Design the driven end of a skimmer's intake roller. It turns the shaft, and it is also the roller's bearing in the basket's wall.

Datum: the roller's axis, x to port. The shaft is an 8 mm hexagon that ends at x = 113, with an M3 thread in its end. The basket's wall lies at x = 103.3 to 105.9 and has a 14.3 mm hole. The paddles end at x = 102.2. A fixed guard plate at x = 107.2 to 108.8 has a slot 19 mm wide for the hub. The pinion lies 60 mm away at x = 110 to 116: 30 teeth, module 2, 20°. The ratio is 1:1. The hull begins at x = 120, and a screw head 2.4 mm high must fit before it. The gear lifts out upward with the basket, through the deck tray, whose side stands at x = 119.0.

0.3 N m at peak, 77 rpm, pool water, no grease; 20,000 a year.

Gear and bearing in one piece suggest a plastic that slides well when wet, so I mould it in acetal. The pool's chlorine slowly attacks acetal, so the gear must also be sold as a spare; one screw frees it.

The 14 mm journal turns in the basket's 14.3 mm hole. Behind it the hub steps up to about 16 mm at x = 106.7. That shoulder stops the roller from moving inboard and still passes the guard's 19 mm slot.

The teeth follow from the pinion: 30 of module 2, 6 mm wide, each thinned by 0.2 mm for backlash. At peak they carry 10 N. Web and rim are thin, 2.5 and about 2 mm, so that the teeth cool evenly.

The hexagon socket is 10.6 mm deep and tapers from 8.25 to 8.03 mm, so it starts easily and ends snug. A 3 mm end wall with a 3.2 mm hole lets an M3 screw pull the gear onto the shaft. The back is flat at x = 116, and the screw head still clears the hull by 1.6 mm. As the basket is lifted out, the head passes the deck tray with only 0.6 mm. The roller has 0.7 mm of end play each way, so the head may brush the tray; its rounded edge then slides past.

The part in FreeCAD (millimetres):

```python
"""Roller gear."""

import math
import FreeCAD as App
import Part
from FreeCAD import Vector

PORT = Vector(1, 0, 0)
WALL, THIN = 3, 2.5  # the end wall over the shaft, and the web
SHAFT_AF, SHAFT_X, JOURNAL_D, JOURNAL_X = 8, (-106, 113), 14, (102.4, 106.7)
BACKLASH = 0.2
MODULE = 2
GEAR_TEETH = 30
GEAR_X = (110, 116)


def tan(degrees):
    return math.tan(math.radians(degrees))


def span(pair):
    return pair[1] - pair[0]


def turned(profile):
    """A solid of revolution about x from points (radius, along the axis)."""
    points = [Vector(h, r, 0) for r, h in profile]
    face = Part.Face(Part.makePolygon(points + points[:1]))
    return face.revolve(Vector(0, 0, 0), PORT, 360)


def hexagon(at, length, across, draft=0):
    """A hexagon along x, across its flats where it starts."""
    def outline(x, flat):
        r = flat / math.cos(math.pi / 6)
        points = [Vector(x, r * math.cos(k * math.pi / 3), r * math.sin(k * math.pi / 3)) for k in range(6)]
        return Part.makePolygon(points + points[:1])

    return Part.makeLoft([outline(at, across / 2), outline(at + length, across / 2 - length * tan(draft))], True, True)


def toothed_wheel(teeth):
    """A spur wheel about x with a web in its rim; a tooth stands on +y."""
    pitch = MODULE * teeth / 2
    base = pitch * math.cos(math.radians(20))

    def flank(r, k, side):
        pressure = math.acos(min(base / r, 1))
        angle = 2 * math.pi * k / teeth + side * ((math.pi / 2 - BACKLASH / MODULE) / teeth + tan(20) - math.radians(20) - math.tan(pressure) + pressure)
        return Vector(GEAR_X[0], r * math.cos(angle), r * math.sin(angle))

    root, radii = pitch - 1.25 * MODULE, (pitch - 0.8 * MODULE, pitch, pitch + MODULE)
    edges = []
    for k in range(teeth):
        up = [flank(r, k, -1) for r in radii]
        down = [flank(r, k, 1) for r in reversed(radii)]
        edges += [
            Part.LineSegment(flank(root, k, -1), up[0]).toShape(),
            Part.Arc(*up).toShape(),
            Part.LineSegment(up[-1], down[0]).toShape(),
            Part.Arc(*down).toShape(),
            Part.LineSegment(down[-1], flank(root, k, 1)).toShape(),
            Part.LineSegment(flank(root, k, 1), flank(root, (k + 1) % teeth, -1)).toShape(),
        ]
    wheel = Part.Face(Part.Wire(edges)).extrude(PORT * span(GEAR_X))
    return wheel.cut(turned([(7, GEAR_X[0]), (root - 2, GEAR_X[0]), (root - 2.2, GEAR_X[1] - THIN), (7.2, GEAR_X[1] - THIN)]))


def journal(end):
    """The hub that runs in the basket's wall, with its shoulder."""
    return turned([(0, JOURNAL_X[0]), (JOURNAL_D / 2 - 0.4, JOURNAL_X[0]), (JOURNAL_D / 2, JOURNAL_X[0] + 1), (JOURNAL_D / 2, JOURNAL_X[1]), (7.9, JOURNAL_X[1]), (8.05, end), (0, end)])


gear = toothed_wheel(GEAR_TEETH).fuse(journal(GEAR_X[1])).removeSplitter()
gear = gear.cut(hexagon(JOURNAL_X[0], SHAFT_X[1] - JOURNAL_X[0], SHAFT_AF + 0.25, 0.6))
gear = gear.cut(Part.makeCylinder(3.2 / 2, WALL, Vector(SHAFT_X[1], 0, 0), PORT))

result = gear
Part.show(result)
```
